We need a nut to hold a float valve in a tank wall. The valve's inlet is a G2 external thread (59.6 mm, 11 threads an inch) that passes through a 60 to 61 mm hole. Taking the valve's flange face as datum, the spigot reaches 35 mm outward: 2.5 mm of plain collar, then thread, with a 1.5 mm chamfer at the end. Wall and gasket together take 3 to 10 mm. Outside your nut at least 15 mm of usable thread must stay free for the supply fitting.

The float can pry on the joint with 55 N at 600 mm from the wall, about 33 Nm. The nut is tightened with a large spanner, stays damp, and is never painted. Volume is 10,000 a year.

With a 10 mm wall, 35 − 10 − 1.5 − 15 leaves 8.5 mm for the nut. I make it 7 mm thick, which gives three full turns of thread. The prying moment, taken across the 60 mm hole, is only about 550 N, so three turns are ample.

A hexagon of 70 mm across flats leaves 5.2 mm of metal outside the thread at the flats. It overlaps a 61 mm hole by 4.5 mm, or 3.8 mm if the spigot sits off centre.

It is investment cast in 304, to resist rust and match the spigot, then faced, bored and threaded. The cast hole saves cutting a 60 mm bore from solid. Both faces have their corners chamfered, so the nut can go on either way round.

The model, in CadQuery:

```python
"""Locknut."""

import math
import cadquery as cq

THREAD_D = 59.6
LOCKNUT_AF = 70
HEX_T = 7
HEX_CHAMFER = 0.8


def hexagon(flats, height, corner):
    """A hexagon on z = 0 with its corners chamfered on both faces."""
    tip = flats / math.sqrt(3)
    envelope = (
        cq.Workplane("XZ")
        .polyline([(0, 0), (tip - 1.5 * corner, 0), (tip + 1.5 * corner, 2 * corner), (tip + 1.5 * corner, height - 2 * corner),
                   (tip - 1.5 * corner, height), (0, height)])
        .close()
        .revolve(360, (0, 0, 0), (0, 1, 0))
    )
    return cq.Workplane("XY").polygon(6, 2 * tip).extrude(height).intersect(envelope)


nut = (
    hexagon(LOCKNUT_AF, HEX_T, HEX_CHAMFER)
    .faces(">Z")
    .workplane(origin=(0, 0, 0))
    .hole(THREAD_D)
)

result = nut
```
